Two keys on an outdoor lantern, one for the lamp and one for the insect grid, must work by finger and seal against water jets; 200,000 pairs are needed a year. They sit in a conical wall 1.8 mm thick, 28.3 mm in outer radius at z = 0 and 24.7 mm at z = 17, facing -y, in windows centred at x = ±6.6, z = 8.5 that are 9.2 mm square for the outer 0.8 mm and 8.2 mm square behind. Inside, three fixed posts at x = 0 and ±12.4, reaching z = 14, stand 0.75 mm behind the wall, and behind each key a switch plunger, 3.5 mm across, centred at z = 7.7 with its tip at y = -21.65, moves 0.25 mm at 1.6 N.

One silicone moulding can be spring, seal and key together. Each key works like a grommet: its 8.7 mm neck is squeezed 0.25 mm a side in the 8.2 mm throat, and a 9.2 mm lip outside rests on the window's step and takes the finger's push.

Behind the wall a common flange, 27.2 x 11.8 mm, joins the keys. It is 0.9 mm thick, so the posts squeeze it by 0.15 mm and neither jet nor finger can push the pad inward.

Each key is hollow, with a face about 1.2 mm thick that flexes. A 2.2 mm post behind it ends 0.3 mm short of the plunger, so the switch is never held pressed. The click comes after 0.55 mm at the post. A power sign and an insect are sunk into the faces. The pad is compression moulded, and its lips strip out.

The part in CadQuery (millimetres):

```python
"""Keypad."""

import cadquery as cq

WALL = 1.8
CAP_H = 17
CAP_R = 28.3
CAP_TOP_R = 24.7
KEY_W, KEY_X, KEY_Z, KEY_CORNER = 9.2, 6.6, 8.5, 1.8
THROAT_W, THROAT_T, HOLLOW_W, SQUEEZE = 8.2, 1, 6.4, 0.25  # each key is a grommet in its window; squeeze of rubber seals
FLANGE_T = 0.9
POST_X = 12.4
POST_T = 1.8
SWITCH_Y = -20.4
PLUNGER_L = 1.25
KEY_PLAY = 0.3


def cap_cone(offset=0):
    """The cap's outer cone, moved out by offset."""
    return (
        cq.Workplane("XZ")
        .polyline([(0, 0), (CAP_R + offset, 0), (CAP_TOP_R + offset, CAP_H), (0, CAP_H)])
        .close()
        .revolve(360, (0, 0), (0, 1))
    )


keys, front = [(-KEY_X, KEY_Z), (KEY_X, KEY_Z)], cq.Workplane("XZ", origin=(0, -10, 0))
post_ends = cq.Workplane("XZ", origin=(0, SWITCH_Y - PLUNGER_L - KEY_PLAY, 0))

# moulded into the keys: power, and an insect
symbols = (
    front.moveTo(-KEY_X, KEY_Z).circle(3.2).circle(2.7).extrude(20)
    .cut(front.moveTo(-KEY_X, KEY_Z + 2.8).rect(3.6, 2.4).extrude(20))
    .union(front.moveTo(-KEY_X, KEY_Z + 1.9).slot2D(3, 0.5, 90).extrude(20))
    .union(front.moveTo(KEY_X, KEY_Z).slot2D(5.8, 0.7, 90).extrude(20))
)
for x, z, length, angle in ((1.6, -1.7, 4.6, -45), (1.8, 1.8, 4.6, 40), (1.6, 0.6, 3.6, 10), (0.8, 2.3, 2, 55)):
    for side in (1, -1):
        leg = front.moveTo(KEY_X + side * x, KEY_Z + z).slot2D(length, 0.45, side * angle).extrude(20)
        symbols = symbols.union(leg)
grooves = symbols.cut(cap_cone(-0.4))

# leave each key a thin face with a post behind it
hollows = (
    front.pushPoints(keys).rect(HOLLOW_W, HOLLOW_W).extrude(20)
    .edges("|Y").fillet(0.6)
    .cut(post_ends.pushPoints(keys).circle(1.1).extrude(10))
    .intersect(cap_cone(-1))
)

keypad = post_ends.pushPoints(keys).circle(1.1).extrude(2.2)
neck = THROAT_W + 2 * SQUEEZE
for places, size, corner, back, face in (
    ([(0, KEY_Z)], (2 * POST_X + POST_T + 0.6, KEY_W + 2.6), 2, -WALL - FLANGE_T, -WALL),  # flange
    (keys, (neck, neck), KEY_CORNER - 0.3, -WALL, 0.2),  # necks, squeezed in the throats
    (keys, (KEY_W, KEY_W), KEY_CORNER, THROAT_T - WALL, -0.2),  # lips, which take the finger's push
):
    layer = (
        front.pushPoints(places).rect(*size).extrude(20)
        .edges("|Y").fillet(corner)
        .intersect(cap_cone(face))
        .cut(cap_cone(back))
    )
    keypad = keypad.union(layer)

result = keypad.cut(hollows).cut(grooves)
```
